A hot-swap fan module has a cover on its outlet side, which also guides it in its cage. Origin at the fan's centre: x toward the connector, −y toward the outlet, z toward the release side.

- Fan: 60 mm square, outlet face at y −19, 4.5 mm holes at x and z ±25. The flange is 3.9 mm thick there. The air's mouth must stay open, and little air may leak past the flange.
- The cover is fixed through these holes, without loose fasteners.
- End cap: 3.9 mm holes at x −28.3, z ±25; inner face at y −21.8. It must snap on.
- Carrier: a tongue with its top at z 31.45, from y −10.7 to −12.7, to be overlapped.
- Release pad: moves at x below −1.5, out to y −12.7.
- Cage floor: x 31.6. Press on it with about 0.7 N each near z +19 and −19, and yield 0.2 mm more.
- UL 94 V-0, air at 45 °C, 200,000 a year.

Hooks and springs in one piece need a tough plastic, so this is an injection moulding in PC-ABS V0. The plate is 2.2 mm thick.

Four hooks pass the fan's holes and catch behind the flange with 0.45 mm barbs. Each rises from a moat 1.1 mm deep, which makes it 5.5 mm long. Its strain is then 1.5 × 1.0 × 0.45 / 5.5² = 2.2 %; from the plate's surface it would exceed 3 %. A slot under each barb lets the mould form it without a slide.

Two pads touch the flange midway between the hooks, so the plate bows a little and takes up tolerance. A lip round the opening leaves only 0.15 mm for leakage.

Two curved feet, 0.8 mm thick, reach x 31.8 and press on the floor. Two ramped studs, 3.6 mm in diameter, take the cap. The 1.1 mm side wall lies over the carrier's tongue and is cut back beside the release pad.

The model, in CadQuery:

```python
"""Face plate."""

import math
import cadquery as cq

DRAFT = 0.6
LEAN = math.tan(math.radians(DRAFT))
FAN, DEPTH, HOLE_PITCH, HOLE_D = 60, 38, 50, 4.5  # standard fan 60 x 38
FLANGE = 4
STANDOFF, PLATE, BEVEL = 0.5, 2.2, 0.6
INNER = DEPTH / 2 + STANDOFF
FACE = INNER + PLATE
LEFT, RIGHT, BOTTOM, TOP = -30.8, 30.5, -FAN / 2, 32.5
OPENING_R, OPENING_W = 29.5, 57
SLOT_X, SLOT_W, SLOT_H = 22.75, 2.8, 6
HOOK_X, HOOK_W, HOOK_L = 23.75, 3.5, 8  # 0.1 clear of the fan's hole at its corners
HOOK_T, HOOK_SINK, MOAT, BARB, NIP = 1, 1.1, 1.2, 0.45, 0.07  # each hook rises from a moat, which makes it long enough to bend
LIP_R, LIP_H, REST_L = 31.3, 0.35, 5  # a lip against bypass, with two pads that bear on the flange
STUD_X, STUD_D, STUD_H, STUD_RAMP = -28.3, 3.6, 1.2, 30
FOOT_X, FOOT_FROM, FOOT_TO, FOOT_T, FOOT_ARM, TOE_R = 27.3, 16.8, 24.7, 0.8, 5.8, 1.1
FOOT_SQUEEZE = 0.4
SEAM_Y = -10.7
SEAM_GAP = 0.3
FACE_WALL = 1.1
END_X = 31.4
LATCH_X = -1.5


def hook_windows():
    """The windows under the four barbs."""
    return (
        cq.Workplane("XZ", origin=(0, -FACE, 0))
        .rarray(2 * SLOT_X, HOLE_PITCH, 2, 2)
        .rect(SLOT_W, SLOT_H)
        .extrude(-PLATE - STANDOFF)
        .edges("|Y")
        .fillet(1)
    )


def hook_moats():
    """The hollows in a plate's inner face, round the hooks' roots."""
    outer = HOOK_X + HOOK_T + MOAT
    return (
        cq.Workplane("XZ", origin=(0, -INNER, 0))
        .rarray(SLOT_X + outer, HOLE_PITCH, 2, 2)
        .rect(outer - SLOT_X, SLOT_H)
        .extrude(HOOK_SINK)
        .edges("|Y")
        .fillet(0.8)
    )


def hooks():
    """Four tapered hooks that pass the corner holes of a fan 60 and catch behind its flange."""
    catch, tip, z = DEPTH / 2 - FLANGE + NIP, INNER - HOOK_L, HOLE_PITCH / 2
    cone = cq.Solid.makeCone(
        HOLE_D / 2, 0.8, catch - tip, pnt=cq.Vector(z - BARB, -catch, z), dir=cq.Vector(0, 1, 0)
    )
    barb = cq.Workplane(obj=cone).intersect(
        cq.Workplane()
        .box(HOOK_X + 0.3, INNER, HOOK_W - 0.4, centered=(False, False, True))
        .translate((0, -INNER, z))
    )
    sections = [
        cq.Workplane("XZ", origin=(HOOK_X + shift + thick / 2, -y, z))
        .rect(thick, HOOK_W - 2 * LEAN * (INNER - y))
        .val()
        for y, shift, thick in (
            (FACE, 0.03, 1.05 * HOOK_T),
            (catch, -0.04, 0.8 * HOOK_T),
            (tip, 0, 0.7 * HOOK_T),
        )
    ]
    arm = cq.Workplane(obj=cq.Solid.makeLoft(sections, True))
    return barb.union(arm).mirror("XY", union=True).mirror("YZ", union=True)


def spring_foot():
    """An arm with a curled toe, whose crest stands 0.2 beyond the cage floor."""
    crest, toe_z = END_X + FOOT_SQUEEZE - FOOT_T / 2, FOOT_TO - FOOT_ARM
    toe_x, toe_end = crest - TOE_R, math.radians(-135)
    run, rise = crest - (RIGHT - 1.2), FOOT_TO + 0.5 - toe_z
    arm_r = (run**2 + rise**2) / (2 * run)  # the arm leaves the crest upright
    arm_x, arm_end = crest - arm_r, math.asin(rise / arm_r)
    half = FOOT_T / 2

    def at(x, r, angle):
        return x + r * math.cos(angle), toe_z + r * math.sin(angle)

    return (
        cq.Workplane("XZ", origin=(0, -INNER, 0))
        .moveTo(crest + half, toe_z)
        .threePointArc(at(arm_x, arm_r + half, arm_end / 2), at(arm_x, arm_r + half, arm_end))
        .tangentArcPoint(at(arm_x, arm_r - half, arm_end), relative=False)
        .threePointArc(at(arm_x, arm_r - half, arm_end / 2), (crest - half, toe_z))
        .threePointArc(at(toe_x, TOE_R - half, toe_end / 2), at(toe_x, TOE_R - half, toe_end))
        .tangentArcPoint(at(toe_x, TOE_R + half, toe_end), relative=False)
        .threePointArc(at(toe_x, TOE_R + half, toe_end / 2), (crest + half, toe_z))
        .close()
        .extrude(PLATE)
    )


def stud():
    """A stud for the cap, with a ramp."""
    slope = math.tan(math.radians(STUD_RAMP))
    low, high = 0.05 - slope * STUD_D / 2, 0.05 + slope * STUD_D * 1.5
    ramp = (
        cq.Workplane("XZ")
        .polyline([(-STUD_D, low), (STUD_D, high), (-STUD_D, high)])
        .close()
        .extrude(STUD_D, both=True)
    )
    cone = cq.Solid.makeCone(STUD_D / 2, STUD_D / 2 - 0.15, STUD_H)
    return cq.Workplane(obj=cone).cut(ramp).rotate((0, 0, 0), (1, 0, 0), 90)


def plate():
    """A plate on the fan's outlet side, with opening, hooks, studs for the cap and spring feet."""
    part = (
        cq.Workplane()
        .box(RIGHT - LEFT, PLATE, TOP - BOTTOM, centered=False)
        .translate((LEFT, -FACE, BOTTOM))
        .edges("|Y and >X and <Z")
        .fillet(3)
        .faces("<Y")
        .edges()
        .chamfer(BEVEL)
    )
    lip = (
        cq.Workplane("XZ", origin=(0, -INNER, 0))
        .placeSketch(cq.Sketch().circle(LIP_R).rect(FAN - 0.4, FAN - 0.4, mode="i"))
        .extrude(-LIP_H)
    )
    # the pads lie midway between the hooks: the plate bows and takes up the flange's tolerance
    pads = cq.Workplane("XZ", origin=(0, -INNER, 0)).rect(FAN - 0.4, REST_L).extrude(-STANDOFF)
    part = part.union(lip).union(pads)

    opening = (
        cq.Workplane("XZ", origin=(0, -FACE, 0))
        .placeSketch(cq.Sketch().circle(OPENING_R).rect(OPENING_W, OPENING_W, mode="i"))
        .extrude(-PLATE - STANDOFF)
    )
    foot_slots = (
        cq.Workplane("XZ", origin=(0, -FACE, 0))
        .pushPoints([(FOOT_X + 5 / 2, side * (FOOT_FROM + FOOT_TO) / 2) for side in (1, -1)])
        .rect(5, FOOT_TO - FOOT_FROM)
        .extrude(-PLATE - STANDOFF)
    )
    part = part.cut(opening).cut(hook_windows()).cut(foot_slots).cut(hook_moats())

    part = part.union(hooks())
    roots = [(x * (HOOK_X + HOOK_T), -INNER - HOOK_SINK, z * HOLE_PITCH / 2) for x in (-1, 1) for z in (-1, 1)]
    edges = [part.edges(cq.selectors.NearestToPointSelector(root)).val() for root in roots]
    part = part.newObject(edges).fillet(0.4)

    foot = spring_foot()
    part = part.union(foot).union(foot.mirror("XY"))
    for z in (HOLE_PITCH / 2, -HOLE_PITCH / 2):
        part = part.union(stud().translate((STUD_X, -FACE, z)))
    return part


end = LEFT + 1
wall = (
    cq.Workplane("ZX", origin=(0, -INNER, 0))
    .center(TOP - FACE_WALL / 2, (end + RIGHT) / 2)
    .rect(FACE_WALL, RIGHT - end)
    .extrude(INNER, taper=DRAFT)
)
# cut back beside the latch
corners = (LATCH_X, SEAM_Y - 2.8), (end + 0.2, SEAM_Y - 4.5)
plan = (
    cq.Workplane("XY", origin=(0, 0, TOP))
    .polyline(
        [
            (end + 0.1, -INNER),
            (RIGHT, -INNER),
            (RIGHT, SEAM_Y - SEAM_GAP),
            (LATCH_X, SEAM_Y - SEAM_GAP),
            *corners,
        ]
    )
    .close()
    .extrude(-FACE_WALL)
)
for x, y in corners:
    plan = plan.edges(cq.selectors.NearestToPointSelector((x, y, TOP - FACE_WALL / 2))).fillet(2)
wall = wall.intersect(plan)

result = plate().union(wall)
```
